- Job: fixed housing of a geared actuator. It ties a reducer's ring to an engine bracket and carries the output shaft. 200 a year.
- Datum: bracket face, z = 0, plus toward the output.
- Bracket: 160 H7 bore, eight M10 bolts on a 180 circle.
- Reducer ring: 180 diameter, its front face at z = -69, overlapped by 16. Twelve M8 screws on a 165 circle, first at 15°; two 8 mm dowels at 0° and 180°.
- Shaft flange turning inside: 128 diameter, z = -68.5 to -40.5.
- Taper bearing cups: 125 diameter, z = -33.25 to -12.25; 110 diameter, z = -4.25 to 14.75.
- Seal cover: 146 diameter, seat at z = 37, pilot 114, six M5 screws on 130.
- Loads: 1,400 N m between ring and bracket; 7.9 kN across the shaft at z = 61.
- Regreased in service through one fitting; engine vibration, up to 40 K warmer than the shop.

One piece has to keep the ring, both bearings and the bracket pilot on one axis. I choose ductile iron. An aluminium bore of 125 mm would open about 0.055 mm more than the steel cup over 40 K and lose its 0.04 mm grip.

At 200 a year a sand casting suits the shape: a 196 mm band round the ring, a cone down to a 162 mm waist, and a 202 × 15 mm flange. The waist leaves room for nuts on the M10 bolts, which enter from the bracket's side. A core leaves a 148 mm grease room round the turning flange, with 4.5 mm of iron between it and the M8 threads.

The seats are then machined. Shoulders between the cups take the thrust of both bearings. An M8 × 1 hole in the flange's rim, midway between two bolt holes, leads grease between the bearings. The pilot is 11 mm long; beyond it the nose drops to 159 mm, so only the pilot has to fit the bracket. Both mouths of the bolt holes are broken 0.3 mm.

The model, in CadQuery:

```python
"""Output housing.

Here z = 0 is the front face of the reducer's ring; the bracket face, the brief's datum, lies at z = 69. Plus is toward the output in both.
"""

import math
import cadquery as cq

SHRINK = 0.04
EDGE = 0.5  # lead-in and edge break
BREAK = 0.3  # milled where a hand meets the mouths of open holes
PITCH = {2.5: 0.45, 3: 0.5, 4: 0.7, 5: 0.8, 6: 1, 8: 1.25, 12: 1.75}  # ISO coarse threads
DRILL_POINT = 140
DOWEL_GRIP = 0.02
ADAPTER_T = 23.5
COVER_T = 12
RING_SCREW_CIRCLE, RING_SCREWS, RING_SCREW_AT, RING_SCREW = 165, 12, 15, 8
RING_DOWEL_D = 8
RING_DOWEL_IN = 9
RING_D = 180
RING_L = 32
BAND_D, BAND_L, CONE_L, WAIST_D, WAIST_L, WAIST_R = 196, 20, 30.5, 162, 19.5, 4
BAND_LIP = 16  # how far the band reaches over the pin ring
MOUNT_D, MOUNT_T, MOUNT_CIRCLE, MOUNT_HOLES, MOUNT_HOLE_D = 202, 15, 180, 8, 11
PILOT_D, PILOT_L, NOSE_D, NOSE_L = 160, 11, 159, 46
PILOT_SEAT = PILOT_D - 0.02  # middle of h7, for the engine's bracket
RING_THREAD = 18
CARRIER_D, CARRIER_T, CARRIER_GAP, CARRIER_SHOULDER = 128, 28, 0.5, 2
CHAMBER_D, CHAMBER = 148, (6, 33)  # cored grease room round the carrier, from and to
REAR_TAPER = (70, 125, 26.25, 24, 21)  # 30214: bore, outside, width, cone, cup
FRONT_TAPER = (60, 110, 23.75, 22, 19)  # 30212
TAPER_SPAN, REAR_SHOULDER_D, FRONT_SHOULDER_D, FRONT_SHOULDER_L = 8, 113, 99, 6  # between the cups
NIPPLE_AT, NIPPLE_D, NIPPLE_PITCH, NIPPLE_THREAD, NIPPLE_WAY_D = 292.5, 8, 1, 8, 5  # in the mounting flange's rim: feeds grease between the taper bearings
SEAL_COVER_D = 146
SEAL_COVER_T = 9
SEAL_COVER_PILOT = 114
SEAL_COVER_CIRCLE = 130
X_RING = ADAPTER_T + COVER_T
X_HOUSING = X_RING + RING_L
X_CARRIER = X_HOUSING + CARRIER_GAP
X_REAR_TAPER = X_CARRIER + CARRIER_T + CARRIER_SHOULDER + REAR_TAPER[2]
X_FRONT_TAPER = X_REAR_TAPER + TAPER_SPAN
X_MOUNT = X_HOUSING - BAND_LIP + BAND_L + CONE_L + WAIST_L + MOUNT_T
X_NOSE = X_MOUNT + NOSE_L


def polar(r, angle):
    return r * math.cos(math.radians(angle)), r * math.sin(math.radians(angle))


def circle_of(count, d, first=0):
    return [polar(d / 2, first + 360 * k / count) for k in range(count)]


RING_HOLES = circle_of(RING_SCREWS, RING_SCREW_CIRCLE, RING_SCREW_AT)
RING_DOWELS = circle_of(2, RING_SCREW_CIRCLE)
MOUNT_PLACES = circle_of(MOUNT_HOLES, MOUNT_CIRCLE)
SEAL_COVER_HOLES = circle_of(6, SEAL_COVER_CIRCLE)


def chamfered(corners):
    """The (radius, z) points of a closed section, from its (diameter, z, chamfer) corners."""
    flat = [cq.Vector(c[0] / 2, c[1]) for c in corners]
    points = []
    for k, (p, c) in enumerate(zip(flat, corners)):
        if len(c) > 2:
            points += [p + (n - p).normalized() * c[2] for n in (flat[k - 1], flat[(k + 1) % len(flat)])]
        else:
            points.append(p)
    return [(p.x, p.y) for p in points]


def turned(points):
    """Solid of (radius, z) points revolved about Z."""
    return cq.Workplane("XZ").polyline(points).close().revolve(360, (0, 0), (0, 1))


def tap_drill(d, pitch=None):
    return round((d - (pitch or PITCH[d])) * 10 + 0.01) / 10


def drill_depth(d, thread, pitch=None):
    """Depth of the full drilled diameter under a blind thread."""
    return thread + 2.5 * (pitch or PITCH[d])


def point_length(d):
    return d / 2 / math.tan(math.radians(DRILL_POINT / 2))


def blind_hole(d, depth):
    """Cutter for a drilled or reamed hole, from z = 0 down."""
    return turned([(0, -depth - point_length(d)), (d / 2, -depth), (d / 2, 0), (0, 0)]).val()


def tapped_hole(d, thread, pitch=None):
    """Cutter for a blind tapped hole, from z = 0 down."""
    drill, depth = tap_drill(d, pitch), drill_depth(d, thread, pitch)
    return turned([(0, -depth - point_length(drill)), (drill / 2, -depth), (drill / 2, -thread), (d / 2, -thread), (d / 2, 0), (0, 0)]).val()


def from_above(z):
    return cq.Workplane("XY", origin=(0, 0, z))


def from_below(z):
    return cq.Workplane(cq.Plane(origin=(0, 0, z), xDir=(1, 0, 0), normal=(0, 0, -1)))


def radial(angle, r, z):
    """A place on a round wall, with z pointing outward."""
    return cq.Workplane(cq.Plane(origin=(*polar(r, angle), z), xDir=(0, 0, -1), normal=(*polar(1, angle), 0)))


def on_housing(x):
    return x - X_HOUSING


REAR_CUP_SEAT, FRONT_CUP_SEAT = REAR_TAPER[1] - SHRINK, FRONT_TAPER[1] - SHRINK
HOUSING_WAIST = BAND_L - BAND_LIP + CONE_L
HOUSING_COVER_SEAT = on_housing(X_NOSE) - SEAL_COVER_T
OUTSIDE = [(BAND_D, -BAND_LIP, 3), (BAND_D, BAND_L - BAND_LIP), (WAIST_D, HOUSING_WAIST), (WAIST_D, HOUSING_WAIST + WAIST_L), (MOUNT_D, HOUSING_WAIST + WAIST_L, 1), (MOUNT_D, on_housing(X_MOUNT), 1),
           (PILOT_SEAT, on_housing(X_MOUNT)), (PILOT_SEAT, on_housing(X_MOUNT) + PILOT_L), (NOSE_D, on_housing(X_MOUNT) + PILOT_L + 1), (NOSE_D, on_housing(X_NOSE), 1.5)]
INSIDE = [(RING_D, -BAND_LIP, EDGE), (RING_D, 0), (CARRIER_D + 2, 0, EDGE), (CARRIER_D + 2, on_housing(X_REAR_TAPER) - REAR_TAPER[4] - 2), (REAR_CUP_SEAT, on_housing(X_REAR_TAPER) - REAR_TAPER[4]),
          (REAR_CUP_SEAT, on_housing(X_REAR_TAPER)), (REAR_SHOULDER_D, on_housing(X_REAR_TAPER)), (REAR_SHOULDER_D, on_housing(X_FRONT_TAPER) - FRONT_SHOULDER_L), (FRONT_SHOULDER_D, on_housing(X_FRONT_TAPER) - FRONT_SHOULDER_L),
          (FRONT_SHOULDER_D, on_housing(X_FRONT_TAPER)), (FRONT_CUP_SEAT, on_housing(X_FRONT_TAPER)), (FRONT_CUP_SEAT, on_housing(X_FRONT_TAPER) + FRONT_TAPER[4]),
          (SEAL_COVER_PILOT, on_housing(X_FRONT_TAPER) + FRONT_TAPER[4] + 3), (SEAL_COVER_PILOT, HOUSING_COVER_SEAT, 1), (SEAL_COVER_D + 0.5, HOUSING_COVER_SEAT), (SEAL_COVER_D + 0.5, on_housing(X_NOSE), EDGE)]
SEAL_COVER_THREAD = 10
NIPPLE_PLACE, NIPPLE_WAY_L = radial(NIPPLE_AT, MOUNT_D / 2, on_housing(X_REAR_TAPER) + TAPER_SPAN / 2), (MOUNT_D - FRONT_SHOULDER_D) / 2 + 1


def housing_chamber():
    """Section of the cored room; its sides are drafted, and run on into the bore."""
    (start, end), foot = CHAMBER, CARRIER_D / 2 - 8
    corners = [(foot, start), (CHAMBER_D / 2, start + 1), (CHAMBER_D / 2, end - 1), (foot, end), (foot, start)]
    return cq.Sketch().polygon(corners).vertices(">X").fillet(4)


housing = (
    turned(chamfered(OUTSIDE + INSIDE[::-1]))
    .edges(cq.selectors.BoxSelector((-1, -1, HOUSING_WAIST - 0.1), (1, 1, HOUSING_WAIST + 0.1)))
    .fillet(WAIST_R)
    .cut(cq.Workplane("XZ").placeSketch(housing_chamber()).revolve(360, (0, 0), (0, 1)))
)

housing = (
    housing
    .copyWorkplane(NIPPLE_PLACE)
    .cutEach(tapped_hole(NIPPLE_D, NIPPLE_THREAD, NIPPLE_PITCH).moved, True)
    .copyWorkplane(NIPPLE_PLACE)
    .cutEach(blind_hole(NIPPLE_WAY_D, NIPPLE_WAY_L).moved, True)
    .copyWorkplane(from_below(0))
    .pushPoints(RING_HOLES)
    .cutEach(tapped_hole(RING_SCREW, RING_THREAD).moved, True)
    .copyWorkplane(from_below(0))
    .pushPoints(RING_DOWELS)
    .cutEach(blind_hole(RING_DOWEL_D - DOWEL_GRIP, RING_DOWEL_IN + 1).moved, True)
    .copyWorkplane(from_above(on_housing(X_MOUNT)))
    .pushPoints(MOUNT_PLACES)
    .cskHole(MOUNT_HOLE_D, MOUNT_HOLE_D + 2 * BREAK, 90, MOUNT_T)
    .copyWorkplane(from_below(on_housing(X_MOUNT) - MOUNT_T))
    .pushPoints(MOUNT_PLACES)
    .cskHole(MOUNT_HOLE_D, MOUNT_HOLE_D + 2 * BREAK, 90, MOUNT_T)
    .copyWorkplane(from_above(HOUSING_COVER_SEAT))
    .pushPoints(SEAL_COVER_HOLES)
    .cutEach(tapped_hole(5, SEAL_COVER_THREAD).moved, True)
)

result = housing
```
